- Locks a sliding instrument column to two fixed upright rods, and frees it when a button is pressed.
- Datum: midpoint between the rods.
- Rods: 9.94 mm across, at 22 mm left and right, with grooves at least 3.2 mm wide and 7.5 mm core diameter.
- Button: at the left, 6 mm in front of the rods' line. It meets this part 33 mm from the datum and pushes it 2.3 mm to the right.
- Return spring: 6 mm across, lying along the button's line from 9 mm left to 9 mm right. Its right end rests on the column; its left end must push this part back.
- The column's guide block bears down on this part from above, with holes up to 11.5 mm wide at their mouths round the rods.
- Room: walls 33.5 mm left and right, 12.5 mm behind.
- Load: 100 N down, possibly all on one rod.
- One per machine, 250 a year.

One flat plate can lock both rods at once, so I cut it from 2 mm stainless sheet and tumble the edges. It goes into the narrowest groove with 1.2 mm to spare.

Each rod passes through a keyhole made of two overlapping circles. The 7.6 mm one fits the groove's core when the plate is at rest. The 11.2 mm one lies 2.3 mm to the left, so a full press centres it on the rod and leaves 0.6 mm all round.

At rest the plate covers about 13 mm² of each rod's section. All 100 N on one rod gives about 8 MPa. The guide block backs the plate to within 2 mm of the groove's core, so it bends very little.

A window of 19 × 6.6 mm lets the spring lie through the plate. Its left end takes the push; the right end has 1 mm of room. The outline is 63 × 26.5 mm, and its left edge meets the button.

CAD program (CadQuery, mm):

```python
"""Latch. x points right, y to the rear, z up; the origin lies 50 mm in front of the midpoint between the rods, level with the underside."""

import cadquery as cq

COLUMN_W = 70
BUTTON_Y = 44
BUTTON_T = 5.5
BUTTON_PROUD = 2.5
BUTTON_X = BUTTON_T - BUTTON_PROUD - COLUMN_W / 2
BUTTON_SLOT = (2.4, 1)
ROD_X = 22
ROD_Y = 50
LATCH_T = 2
LATCH_TRAVEL = 2.3
GROOVE_D = 7.5
LATCH_X, LATCH_Y = (BUTTON_X - BUTTON_SLOT[1], 30), (32, 58.5)
LATCH_EYE, LATCH_SEAT = 11.2, 7.6
LATCH_SPRING = dict(wire=0.6, outer=6, active_coils=7, free_length=24, fitted_length=18)
SPRING_X = LATCH_SPRING["fitted_length"] / 2
SIDES = (-1, 1)

LATCH_SEAT_X = ROD_X - (LATCH_SEAT - GROOVE_D) / 2, -ROD_X - (LATCH_SEAT - GROOVE_D) / 2

latch = (
    cq.Workplane("XY")
    .moveTo(LATCH_X[0], LATCH_Y[0])
    .rect(LATCH_X[1] - LATCH_X[0], LATCH_Y[1] - LATCH_Y[0], centered=False)
    .extrude(LATCH_T)
    .edges("|Z and <Y").fillet(1)
    .edges("|Z and >Y").fillet(3)
    .moveTo(-SPRING_X, BUTTON_Y - 3.3)
    .rect(2 * SPRING_X + 1, 2 * 3.3, centered=False)
    .cutBlind(LATCH_T)
    .pushPoints([(x, ROD_Y) for x in LATCH_SEAT_X])
    .circle(LATCH_SEAT / 2)
    .cutBlind(LATCH_T)
    .pushPoints([(s * ROD_X - LATCH_TRAVEL, ROD_Y) for s in SIDES])
    .circle(LATCH_EYE / 2)
    .cutBlind(LATCH_T)
)

result = latch
```
